This is the middle section of a 23 x 12 mm model servo, 3,000 a year. x runs along the body from its centre, z up from the servo's underside; sizes in mm.
- Reaches from the cover at z = 2.9, whose 0.7 lip locates in its opening, to the top case at 19.9, which has a rebate 17 x 11, R1.5, 0.8 deep.
- Four M1.4 screws pass through at x ±10.3, y ±4.8.
- Motor at x = -5, from below: 11.9 across, front at z = 18.2, nose 3 x 0.6, then a pinion 2.1 across up to z = 19.9, which meshes with the wheel at x = 0. It sheds at least 1.3 W.
- Bearing 7 x 2.5 at x = 6, top at z = 18.8, 103 N.
- Flanged bush 2.5 across at x = 0, flange on z = 18.8, 60 N.
- Wheels 8.6 and 9.7 across turn above bush and bearing.
- Sensor 9 across at x = 6, top at z = 15.6, with a 1.95 rib on its rim at 135°.
- Grommet 5 wide in the +x wall, up to z = 8.9.

The motor comes from below and the gears sit above, so this piece is a tube with a deck across it. I mill it from 6061-T6, which takes the motor's heat and holds the bearing directly: 103 N on a 7 x 2.5 seat is only 6 MPa.

The motor's bore is 12 mm, as wide as the body. The side walls would taper to nothing there, so I cut a 3.5 mm window through each; the wall starts again at about 0.26 mm.

Between the motor and the wheel above it the deck is 0.6 mm thick, just enough for the short bush. The bearing seat, the bush hole and the hole for the motor's nose all open upward, so one set-up can fix the three centres. Below the bearing a 5.8 mm hole leaves a shoulder that touches only the outer ring. Two shallow wells, 8.8 and 10 mm across, centre the loose wheels during assembly. A 0.7 mm lip with 0.03 play a side locates the top case.

The model, in CadQuery:

```python
"""Middle case."""

from math import cos, radians, sin
import cadquery as cq

CASE_L = 23
CASE_W = 12
CASE_R = 0.8  # upright corners
LOWER_SEAM = 2.9
UPPER_SEAM = 19.9
WINDOW_W, WINDOW_Y = 3.5, 5.85
LIP_H, LIP_PLAY, LIP_LEAD = 0.7, 0.03, 0.15  # locating lips at both seams
LIP_L = 17
LIP_W = 11
LIP_R = 1.5
SEAT_LEAD = 0.2  # lead-in of bores and seats
SCREW_X, SCREW_Y = 10.3, 4.8
SCREW_HOLE = 1.5
OUTPUT_X, MOTOR_X = 6, -5
ARBOR_X = 0
DECK_Z = 18.8
GEAR_ROOM_R, GEAR_ROOM_X = 5, -5.5  # a slot from there to the output axis
WELLS = [(ARBOR_X, 8.8), (OUTPUT_X, 2 * GEAR_ROOM_R)]  # x, diameter: they centre first and second gear until the shafts go in
BAY_R, BAY_X, BAY_Z = 5.3, 5.7, 15  # room for the sensor and the wires
NOTCH_W, NOTCH_Z = 5, 8.9  # for the grommet
MOTOR_Z = 18.2
MOTOR_BORE = 12
NOSE_HOLE = 3.05
BUSH_D = 2.5
BUSH_EDGE = 0.05
LOWER_BEARING, LOWER_BEARING_Z = (2, 7, 2.5), 16.3
LOWER_RELIEF_D = 5.8
RING_FIT = 0.005  # the bearing's outer ring is this tight in its seat
LOWER_SEAT_D = LOWER_BEARING[1] - RING_FIT
POT_D = 9
POT_Z = 15.6
POT_PLAY = 0.05
POT_KEY_D, POT_KEY_ANGLE = 2, 135  # the notch for a rib on its rim, which puts the middle of its track at neutral
SCREW_PLACES = [(i * SCREW_X, j * SCREW_Y) for i in (-1, 1) for j in (-1, 1)]
POT_KEY_AT = (POT_D / 2 * cos(radians(POT_KEY_ANGLE)), POT_D / 2 * sin(radians(POT_KEY_ANGLE)))


def level(z, x=0):
    return cq.Workplane("XY", origin=(x, 0, z))


def bore(x, d, z0, z1, lead=0.0):
    """An upright hole on the centre plane from its mouth z0 to z1, to be cut."""
    way = 1 if z1 > z0 else -1
    hole = level(z0, x).circle(d / 2).extrude(z1 - z0)
    if lead:
        hole = hole.union(
            cq.Workplane(
                obj=cq.Solid.makeCone(d / 2 + lead, d / 2, lead, cq.Vector(x, 0, z0), cq.Vector(0, 0, way))
            )
        )
    return hole


middle = (
    level(LOWER_SEAM)
    .rect(CASE_L, CASE_W)
    .extrude(UPPER_SEAM - LOWER_SEAM)
    .edges("|Z")
    .fillet(CASE_R)
    .cut(level(LOWER_SEAM).pushPoints(SCREW_PLACES).circle(SCREW_HOLE / 2).extrude(UPPER_SEAM - LOWER_SEAM))
)

# upper lip, open for the gears
gear_room = (
    level(UPPER_SEAM, (GEAR_ROOM_X + OUTPUT_X) / 2)
    .slot2D(OUTPUT_X - GEAR_ROOM_X + 2 * GEAR_ROOM_R, 2 * GEAR_ROOM_R)
    .extrude(LIP_H)
)
upper_lip = (
    level(UPPER_SEAM)
    .rect(LIP_L - 2 * LIP_PLAY, LIP_W - 2 * LIP_PLAY)
    .extrude(LIP_H)
    .edges("|Z")
    .fillet(LIP_R - LIP_PLAY)
    .faces(">Z")
    .edges()
    .chamfer(LIP_LEAD)
    .cut(gear_room)
)
middle = middle.union(upper_lip)
for x, d in WELLS:
    middle = middle.cut(bore(x, d, UPPER_SEAM, DECK_Z))

# the motor is as wide as the case, and shows through both walls
windows = (
    level(LOWER_SEAM, MOTOR_X)
    .pushPoints([(0, -WINDOW_Y), (0, WINDOW_Y)])
    .circle(WINDOW_W / 2)
    .extrude(MOTOR_Z - LOWER_SEAM)
)
middle = middle.cut(windows).cut(bore(MOTOR_X, MOTOR_BORE, LOWER_SEAM, MOTOR_Z))

# the sensor's bay, as it opens toward the cover
bay = (
    level(LOWER_SEAM, (MOTOR_X + BAY_X) / 2)
    .slot2D(BAY_X - MOTOR_X + 2 * BAY_R, 2 * BAY_R)
    .extrude(BAY_Z - LOWER_SEAM)
)
notch = level(LOWER_SEAM, CASE_L / 2).rect(NOTCH_W, NOTCH_W).extrude(NOTCH_Z - LOWER_SEAM)
middle = middle.cut(bay).cut(notch)

# the sensor's recess, with the notch for the rib on its rim
pot_key = level(BAY_Z, OUTPUT_X).center(*POT_KEY_AT).circle(POT_KEY_D / 2).extrude(POT_Z - BAY_Z)
middle = middle.cut(bore(OUTPUT_X, POT_D + POT_PLAY, BAY_Z, POT_Z).union(pot_key))

middle = (
    middle.cut(bore(OUTPUT_X, LOWER_RELIEF_D, POT_Z, DECK_Z))
    .cut(bore(OUTPUT_X, LOWER_SEAT_D, DECK_Z, LOWER_BEARING_Z, SEAT_LEAD))
    .cut(bore(MOTOR_X, NOSE_HOLE, MOTOR_Z, UPPER_SEAM))
    .cut(bore(ARBOR_X, BUSH_D, DECK_Z, MOTOR_Z - SEAT_LEAD, BUSH_EDGE))
)

result = middle
```
